A quadrupole mass filter has four parallel stainless rods, 9 mm across and 200 mm long, with their centres 8.5 mm from the ion axis. Opposite rods form a pair and must be connected to each other inside the vacuum. Please design the connector; each filter needs one per pair, so 1,000 a year.

The two connectors sit 3.5 mm to either side of the rods' middle, turned 90 degrees to each other. Each also takes the fine wire that feeds its pair. Between the pairs stands up to 2 × (2,310 V RF + 388 V DC) = 5.4 kV.

Ceramic rings near the ends hold the rods, which are clamped on a precise mandrel while everything is joined. The connector must not push them out of place. It is slid on over the rods' ends. The chamber floor is 32 mm below the axis and its side walls are 40 mm away.

The link between two opposite rods has to go round the other pair, which stands at up to 5.4 kV against it. A ring does this in one flat piece, wire-eroded in stacks from 1.2 mm stainless 316.

Its bore is 31 mm. The other pair reaches 13 mm from the axis, so 2.5 mm of vacuum remains, or 5.4 / 2.5 = 2.2 kV/mm. A 28 mm bore would leave only 1 mm. The outside is 36 mm, and the feed wire is welded to that edge.

Two opposite fingers, 4 mm wide, reach in to the rods. Their ends are hollowed to a radius of 4.52 mm, 0.02 mm more than the rod's. Wire erosion holds that outline to ±0.01 mm; laser cutting, at about ±0.05 mm, could leave no gap at all. The strap therefore slides along the rods without pressing them together, and the gap is small enough for a laser weld without filler. Strap and rods are both stainless, which suits that weld.

With their middles 7 mm apart, the two straps keep 5.8 mm between them.

The part in build123d (millimetres):

```python
"""Filter strap. The ion axis is z; z = 0 is one face of the strap, not the rods' middle."""

from build123d import *

CUT = Mode.SUBTRACT
DISC_T = 1.2
QUAD_D = 9
FIELD_R = 4
QUAD_R = FIELD_R + QUAD_D / 2
STRAP_D = 36
outside = STRAP_D
inside = 31
fingers = 2
finger_w = 4
rod_r = QUAD_R
rod_d = QUAD_D

with BuildPart() as p:
    with BuildSketch():
        Circle(outside / 2)
        Circle(inside / 2, mode=CUT)
        with PolarLocations((inside / 2 + 1 + rod_r) / 2, fingers):
            Rectangle(inside / 2 + 1 - rod_r, finger_w)
        with PolarLocations(rod_r, fingers):
            Circle(rod_d / 2 + 0.02, mode=CUT)
    extrude(amount=DISC_T)

result = p.part
```
